Design the housing that closes the gear room at the rear of a robot's forearm and carries two servomotors. Datum: the drive line and the front joint face.

The motors mount from behind, 143 mm behind the joint: 110 mm pilots, four M8 on 130 mm circles, 126 mm square, 10 kg each. Their axes lie 105 mm from the line, 52° above horizontal on either side. Their 94 mm pinions mesh with 124 mm wheels on the line, 88 to 122 mm behind the joint. A 47 × 12 mm bearing on the line, 126 to 138 mm back, must float lengthwise. A 47 × 4 mm sealing cap closes its bore from behind.

The plate in front offers 8 mm dowels at (±86, 96) and M8 screws at (±92, 58). Two M8 screws at (±42, 176) pass on into the forearm. A third motor's top lies 75 mm below the line. The room holds oil and needs a filler. 300 a year.

Everything depends on the gears' 105 mm centre distance, so both motor pilots and the bearing seat belong in one rear wall, bored in one set-up from the two dowel holes. That wall is 18 mm thick. The motors' M8 holes are drilled 18.5 mm deep, so the two inner ones of each motor break through into the oil room. Blind holes would leave too little metal: M8 × 25 screws reach 13 mm in through the motors' 12 mm flanges, and 2.5 mm for the tap's run-out and 2 mm for the drill's point would leave 0.5 mm of casting. A boss inside would have room at the upper hole of each pair, but not at the lower one, where a wheel turns 3 mm from the wall. So all eight motor screws are set in medium-strength anaerobic locker, which also seals their threads against the oil. The bearing seat is 47.02 mm, which lets the outer ring shift.

The cavity follows the gears: 3 mm clear round the wheels and 4 mm round the pinions. One core forms it. The outside widens toward the rear to carry the two motors side by side, and its underside stops about 2 mm above the third motor.

The two long screws sit in pockets sunk from the rear, which leave lugs 65 mm thick under their heads. The filler, M18 × 1.5, enters from one side.

The robot's shoulder has to lift this mass, so it is aluminium. A356 sand-casts well, and at 300 a year a pattern and core box cost far less than a die.

The model, in CadQuery:

```python
"""Gear housing. The drive line is the X axis and z is up. The front joint face lies at x = -177, and the rear is toward -X."""

import math
import cadquery as cq

LEAD = 0.5  # lead-in chamfer of seats and shaft ends
WAYS = {"+X": (1, 0, 0), "-X": (-1, 0, 0), "+Y": (0, 1, 0), "-Y": (0, -1, 0), "+Z": (0, 0, 1), "-Z": (0, 0, -1)}
PITCH = {3: 0.5, 4: 0.7, 5: 0.8, 6: 1, 8: 1.25, 10: 1.5, 12: 1.75, 16: 2, 20: 2.5, 24: 3}
CLEAR = {3: 3.4, 4: 4.5, 5: 5.5, 6: 6.6, 8: 9, 10: 11, 12: 13.5, 16: 17.5, 24: 25}


def facing(way, x=0, y=0, z=0):
    """A face at that place which looks that way. Its first axis is x, or y if it looks along x."""
    return cq.Plane(origin=(x, y, z), xDir=WAYS["+Y" if "X" in way else "+X"], normal=WAYS[way])


def polar(r, angle):
    return r * math.cos(math.radians(angle)), r * math.sin(math.radians(angle))


def ring(count, r, start=0):
    return [polar(r, start + 360 * k / count) for k in range(count)]


def symmetric(half):
    return half + [(-u, *rest) for u, *rest in half[::-1]]


# Holes are (face, points, d, depth, pitch); with a pitch they are tapped to that depth
def tapped(face, points, size, depth):
    return face, points, size, depth, PITCH[size]


def clear(face, points, size, depth):
    return face, points, CLEAR[size], depth, 0


def port(face, depth=16):
    return face, CENTRE, 18, depth, 1.5  # M18 x 1.5, DIN 3852


CENTRE = [(0, 0)]
FLOAT = 0.02  # play of an outer ring that must be free to shift (G6)
DOWEL_D = 8
WRIST_MOTOR_PILOT = 110
WRIST_BOLTS = ring(4, 65, 45)
ARM_REAR = -157
UPPER_MOTOR_R = 105
UPPER_MOTOR_ANGLE = 52
UPPER_MOTOR_Y, UPPER_MOTOR_Z = polar(UPPER_MOTOR_R, UPPER_MOTOR_ANGLE)
TOP_SCREWS = [(42, 176), (-42, 176)]
HOUSING_SCREWS = [(92, 58), (-92, 58)]
PLATE_DOWELS = [(86, 96), (-86, 96)]
MOTOR_PLATE_T, HOUSING_REAR, HOUSING_WALL = 20, -320, 18
HOUSING_FRONT = ARM_REAR - MOTOR_PLATE_T
HOUSING_SECTIONS = [
    (HOUSING_FRONT, [(50, -72, 40), (111, -5, 60), (111, 116, 70), (70, 206, 45)]),
    (-240, [(50, -72, 40), (122, 8, 55), (122, 136, 50), (66, 206, 40)]),
    (HOUSING_REAR, [(50, -72, 40), (130, 18, 20), (130, 150, 18), (62, 162, 100)]),
]
HOUSING_ROOM = [(0, 0, 65), (UPPER_MOTOR_Y, UPPER_MOTOR_Z, 51), (-UPPER_MOTOR_Y, UPPER_MOTOR_Z, 51)]
HOUSING_ROOM_L = 46
HOUSING_FRONT_FACE = facing("+X", HOUSING_FRONT)
HOUSING_REAR_FACE = facing("-X", HOUSING_REAR)
HOUSING_PORT_FACE = facing("-Y", -215, -120, 60)
UPPER_MOTOR_FACES = [facing("-X", HOUSING_REAR, side * UPPER_MOTOR_Y, UPPER_MOTOR_Z) for side in (1, -1)]
# Seats are (face, d, depth): a machined bore, from its face inward
UPPER_MOTOR_SEATS = [(face, WRIST_MOTOR_PILOT, HOUSING_WALL) for face in UPPER_MOTOR_FACES]
ROD_BEARING_SEAT = (HOUSING_REAR_FACE, 47 + FLOAT, HOUSING_WALL)
HOUSING_HOLES = tapped(HOUSING_FRONT_FACE, HOUSING_SCREWS, 8, 17)
HOUSING_DOWEL_HOLES = (HOUSING_FRONT_FACE, PLATE_DOWELS, DOWEL_D, 13, 0)
HOUSING_LUG_T = 65
HOUSING_PORT = port(HOUSING_PORT_FACE, 18)  # filler of the spur stages' oil room
HOUSING_OIL_WAY = (HOUSING_PORT_FACE, CENTRE, 14, 60, 0)


def outline(face, points):
    """A closed wire on a face through corners (u, v) or (u, v, radius)."""
    spots, runs = [cq.Vector(p[0], p[1]) for p in points], []
    for k, (p, at) in enumerate(zip(points, spots)):
        if len(p) < 3 or not p[2]:
            runs.append([at])
            continue
        back, on = (spots[k - 1] - at).normalized(), (spots[(k + 1) % len(spots)] - at).normalized()
        half = back.getAngle(on) / 2
        reach = p[2] / math.tan(half)
        runs.append([at + back * reach, at + (back + on).normalized() * (p[2] / math.sin(half) - p[2]), at + on * reach])
    return joined(face, runs)


def hull(face, circles):
    """The closed wire on a face that wraps circles (u, v, radius), given anticlockwise."""
    normals = [math.degrees(math.atan2(b[1] - a[1], b[0] - a[0]) - math.acos((a[2] - b[2]) / math.dist(a[:2], b[:2]))) for a, b in zip(circles, circles[1:] + circles[:1])]
    runs = []
    for k, (u, v, r) in enumerate(circles):
        turn = (normals[k] - normals[k - 1]) % 360
        runs.append([cq.Vector(u, v) + cq.Vector(*polar(r, normals[k - 1] + turn * share)) for share in (0, 0.5, 1)])
    return joined(face, runs)


def joined(face, runs):
    """A closed wire from corners and three-point arcs, with straight lines between them."""
    path = cq.Workplane(face).moveTo(runs[0][0].x, runs[0][0].y)
    for k, run in enumerate(runs):
        if k:
            path = path.lineTo(run[0].x, run[0].y)
        if len(run) == 3:
            path = path.threePointArc((run[1].x, run[1].y), (run[2].x, run[2].y))
    return path.close()


def bore(body, *seats):
    for face, d, depth in seats:
        body = body.copyWorkplane(cq.Workplane(face)).pushPoints(CENTRE).cskHole(d, d + 2 * LEAD, 90, depth)
    return body


def drill(body, *patterns):
    for face, points, d, depth, pitch in patterns:
        body = body.copyWorkplane(cq.Workplane(face)).pushPoints(points).hole(d, depth)
        if pitch:
            body = body.pushPoints(points).hole(d - pitch, depth + 2 * pitch)
    return body


HOUSING_LUG_HOLES = clear(HOUSING_FRONT_FACE, TOP_SCREWS, 8, HOUSING_LUG_T)
HOUSING_LUG_SPOTS = (HOUSING_REAR_FACE, [(y, -z) for y, z in TOP_SCREWS], 16, HOUSING_FRONT - HOUSING_LUG_T - HOUSING_REAR, 0)
# The two inner holes of each motor open into the oil room, so all eight screws are set in anaerobic locker, which seals their threads
UPPER_MOTOR_HOLES = [tapped(face, WRIST_BOLTS, 8, 16) for face in UPPER_MOTOR_FACES]


def gear_housing_mould():
    ridge = 1  # at the parting, for draft
    sections = [
        outline(facing("+X", x), [(0, half[0][1] - ridge), *half, (0, half[-1][1] + 2 * ridge), *symmetric(half)[len(half):]]).val()
        for x, half in HOUSING_SECTIONS
    ]
    outer = cq.Workplane(obj=cq.Solid.makeLoft(sections))
    room = hull(facing("+X", HOUSING_REAR + HOUSING_WALL), HOUSING_ROOM).extrude(HOUSING_ROOM_L)
    room = room.union(hull(facing("+X", HOUSING_FRONT + 40), [(0, 0, 64), (26, 100, 44), (-26, 100, 44)]).extrude(-130))
    return outer, room


outer, room = gear_housing_mould()
housing = outer.cut(room)
housing = bore(housing, *UPPER_MOTOR_SEATS, ROD_BEARING_SEAT)
housing = drill(housing, *UPPER_MOTOR_HOLES, HOUSING_HOLES, HOUSING_DOWEL_HOLES, HOUSING_LUG_HOLES, HOUSING_LUG_SPOTS, HOUSING_OIL_WAY, HOUSING_PORT)

result = housing
```
